Each front wheel of a camera dolly runs free on a fixed stub. Distances are outward from the face of the block that holds it.

- The block is 6.35 mm thick with a 12.69 mm bore, and can be reached from behind.
- The wheel turns on two 608 bearings (8 mm bore, 22 mm outside) with a spacer between their inner rings. The inner rings' outer faces lie at 10.26 and 34.26 mm.
- The inner rings must be clamped, and nothing fixed may touch the outer rings.
- The wheel comes off from outside with one key.
- Load: 95 N at the wheel's middle, 22.3 mm out, when the dolly lands on one wheel.
- 400 a year.

The stub is turned from 303 bar, with an M5 thread in each end.

At the inner end a 12.66 mm spigot enters the block. It is 6 mm long, 0.35 mm short of the far face, so a screw and washer pull the 17 mm collar hard against the block. Holding 95 N at 22.3 mm takes only about 250 N of screw tension.

From the collar an 11 mm neck runs out to 10.26 mm and stops the first inner ring without reaching the outer one. The journal is 7.98 mm, a slip fit. It ends 0.3 mm short of the second bearing's face, so the outer screw clamps rings and spacer and not the stub's own end.

The highest bending is at the journal's root: 95 × 12/50 = 23 MPa, low for this steel.

The part in CadQuery (millimetres):

```python
"""Stub axle."""

from math import cos, pi
import cadquery as cq

M5 = (5, 0.8)
EDGE = 0.3  # lead-in chamfer
PITCH = 19.05
QUAD = PITCH * cos(pi / 4)  # the 1.5 inch circle
FRONT_HOLES = 5
WHEEL_W = 24
FRONT_Y = 77
BLOCK_T = 6.35
FRONT_BLOCK_Y = PITCH * (FRONT_HOLES - 1) / 2 + QUAD
B608 = (8, 22, 7, 0, 0, 0)
SLIP = 0.02
STUB_PILOT_D, STUB_PILOT_L, STUB_COLLAR_D, STUB_COLLAR_L, STUB_NECK_D, STUB_TAP = 12.66, 6, 17, 5, 11, 11
STUB_SEAT = FRONT_Y - WHEEL_W / 2 - FRONT_BLOCK_Y - BLOCK_T / 2
STUB_END = STUB_SEAT + WHEEL_W - 0.3


def drill(body, face, d, depth):
    """A hole into the middle of the selected face."""
    return body.faces(face).workplane(origin=(0, 0, 0)).hole(d, depth)


def tap(body, face, thread, depth):
    """A blind tapped hole; its drill goes two pitches deeper."""
    body = drill(body, face, thread[0], depth)
    return drill(body, face, tap_drill(thread), depth + 2 * thread[1])


def tap_drill(thread):
    return round((thread[0] - thread[1]) * 20) / 20


def make_stub_axle():
    """Carries a front wheel on two 608 bearings"""
    pilot, collar, neck, journal = STUB_PILOT_D / 2, STUB_COLLAR_D / 2, STUB_NECK_D / 2, (B608[0] - SLIP) / 2
    axle = (
        cq.Workplane("XZ")
        .polyline([(0, -STUB_PILOT_L), (pilot - EDGE, -STUB_PILOT_L), (pilot, EDGE - STUB_PILOT_L), (pilot, 0), (collar, 0), (collar, STUB_COLLAR_L),
                   (neck, STUB_COLLAR_L), (neck, STUB_SEAT), (journal, STUB_SEAT), (journal, STUB_END - EDGE), (journal - EDGE, STUB_END), (0, STUB_END)])
        .close()
        .revolve(360, (0, 0, 0), (0, 1, 0))
    )
    for end in (">Z", "<Z"):
        axle = tap(axle, end, M5, STUB_TAP)
    return axle


result = make_stub_axle()
```
